In a welding robot's wrist, a short shaft takes torque from a belt pulley to a mitre gear. Distances run outward from the wrist's centre.

- 16.5 to 21.5 mm: ball bearing 688 (8 mm bore), free to slide on the shaft.
- 45.1 to 55 mm: mitre gear, 10 mm bore, with a 3x3x8 mm key centred at 50.5.
- 55 to 61 mm: ball bearing 6900 (10 mm bore), which takes the gear's outward thrust.
- From 63 mm: pulley, 12 mm bore and 12 mm long, with a 4x4x10 mm key.

At 35.5 mm a screw head on the mating gear's shaft comes within 6.4 mm of the axis. Peak torque is 5 N m, reversing. Bearings and gear go on from the inner end. The space is greased. Quantity: 500 a year.

The order of assembly sets the shape: the diameters fall towards the inner end, so bearing and gear slide on from there. The seats are 10.01 mm for the gear and the 6900, a light press fit, and 7.99 mm for the 688, which has to slide.

A 13.5 mm collar between 61 and 63 mm separates bearing and pulley. The gear pushes the 6900 against it. Between the bearings the shaft is 9.8 mm, so the gear passes freely and the screw head at 35.5 mm keeps 1.5 mm of room.

The weakest section under torque is the gear's keyseat, 1.8 mm deep. Taken as an 8.2 mm shaft it sees 16 × 5,000 / (π × 8.2³) = 46 MPa in shear. Gear and belt forces also bend it, by an estimated 6 N m at most, or 110 MPa. C45 carries both without hardening. The shaft is turned from bar, and its two keyseats are milled in line.

CAD program (FreeCAD, mm):

```python
"""Cross shaft."""

import FreeCAD as App
import Part
from FreeCAD import Vector

PRESS = 0.02
TIGHT, SLIP = 0.01, 0.01  # over the bore on a press seat, under it on a sliding one
KEYS = {10: (3, 1.2), 11: (4, 1.5), 12: (4, 1.5), 14: (5, 2), 19: (6, 2.5), 22: (6, 2.5)}  # DIN 6885 by shaft: width, height above the shaft
J6_MODULE = 1
J6_TEETH = (14, 57)
COLUMN = (J6_MODULE * sum(J6_TEETH) / 2, 0)
MITRE_BORE = 10
MITRE_BACK = 19.5
PULLEY_WIDE = 11.5
PULLEY_BOSS = 0.5
J6_PULLEY_BORE = 12
PULLEY_X = 63.5
EAR_CAP = (32, 15.5, 21.5)


def turned(profile):
    """A body of revolution about Z, from diameters and heights."""
    points = [Vector(d / 2, 0, z) for d, z in profile]
    section = Part.Face(Part.makePolygon(points + points[:1]))
    return section.revolve(Vector(0, 0, 0), Vector(0, 0, 1), 360)


def keyseat(shaft, middle, long):
    """The round-ended slot to cut into the +X side of the shaft."""
    wide, high = KEYS[shaft]
    level, r = shaft / 2 + 0.2, wide / 2
    low, top = middle - (long - wide) / 2, middle + (long - wide) / 2
    a, b = Vector(level, -r, low), Vector(level, r, low)
    c, d = Vector(level, r, top), Vector(level, -r, top)
    outline = Part.Wire([
        Part.Arc(a, Vector(level, 0, low - r), b).toShape(),
        Part.makeLine(b, c),
        Part.Arc(c, Vector(level, 0, top + r), d).toShape(),
        Part.makeLine(d, a),
    ])
    return Part.Face(outline).extrude(Vector(-(wide - high + 0.2), 0, 0))


MITRE_SHAFT, MITRE_KEY, MITRE_KEY_BACK, PULLEY_KEY = MITRE_BORE + TIGHT, 8, 15, 10
CROSS_BEARINGS = (EAR_CAP[2] - 5, COLUMN[0] + MITRE_BACK)  # 688 and 6900
CROSS_COLLAR, CROSS_END = (CROSS_BEARINGS[1] + 6, PULLEY_X - PULLEY_BOSS), PULLEY_X + PULLEY_WIDE + 1
CROSS_OUT = [
    (7, CROSS_BEARINGS[0]),
    (8 - SLIP, CROSS_BEARINGS[0] + 0.5),
    (8 - SLIP, EAR_CAP[2]),
    (9.8, EAR_CAP[2]),
    (9.8, 44),
    (MITRE_SHAFT, 45),
    (MITRE_SHAFT, CROSS_COLLAR[0]),
    (13.5, CROSS_COLLAR[0]),
    (13.5, CROSS_COLLAR[1]),
    (J6_PULLEY_BORE - PRESS, CROSS_COLLAR[1]),
    (J6_PULLEY_BORE - PRESS, CROSS_END - 0.5),
    (J6_PULLEY_BORE - 1, CROSS_END),
]
PULLEY_KEY_X = PULLEY_X + PULLEY_WIDE / 2
CROSS_KEYSEATS = [
    keyseat(MITRE_BORE, COLUMN[0] + MITRE_KEY_BACK, MITRE_KEY),
    keyseat(J6_PULLEY_BORE, PULLEY_KEY_X, PULLEY_KEY),
]

result = turned([(0, CROSS_BEARINGS[0]), *CROSS_OUT, (0, CROSS_END)]).cut(CROSS_KEYSEATS)
Part.show(result)
```
